A racing quadcopter's 2.4 GHz receiver has two thin antenna leads, 1.2 mm in diameter, that must be held up clear of the battery. Each gets a guide; that makes 600 a year.

The guide stands against a nylon strap, 2.5 mm wide and 1 mm thick, which rises 46 mm from its foot and leans 16° from upright. Measure from that foot. The guide starts 1 to 4.5 mm up the strap. The battery's top, with its straps, is 28 mm above the foot, and the lead should leave the guide at least 30 mm higher than that. The last 27 to 31 mm of lead stays bare above it.

The guide must not screen the radio signal, and should give in a crash instead of breaking.

Metal would screen the signal, so this is plain PP tube, which also flexes in a crash. It is sawn to length and needs no other work.

The lead must leave 58 mm above the foot. On a strap leaning 16° that is 58 / cos 16° = 60 mm along it. A 70 mm tube that starts 1 mm up ends at 71 mm, so even the lower of the two has 10 mm in hand.

The 2 mm bore lets the 1.2 mm lead be pushed through the whole length by hand. The outside is 3.4 mm, which gives a 0.7 mm wall that small cable ties can grip against the strap. The tube goes on 25 mm beyond the strap's end or more, and stands there by its own stiffness.

The part in OpenSCAD (millimetres):

```openscad
// Antenna tube.

$fn = 96;

outside = 3.4;
bore = 2;
height = 70;

eps = 0.01;

difference() {
    cylinder(d = outside, h = height);
    translate([0, 0, -eps])
        cylinder(d = bore, h = height + 2 * eps);
}
```
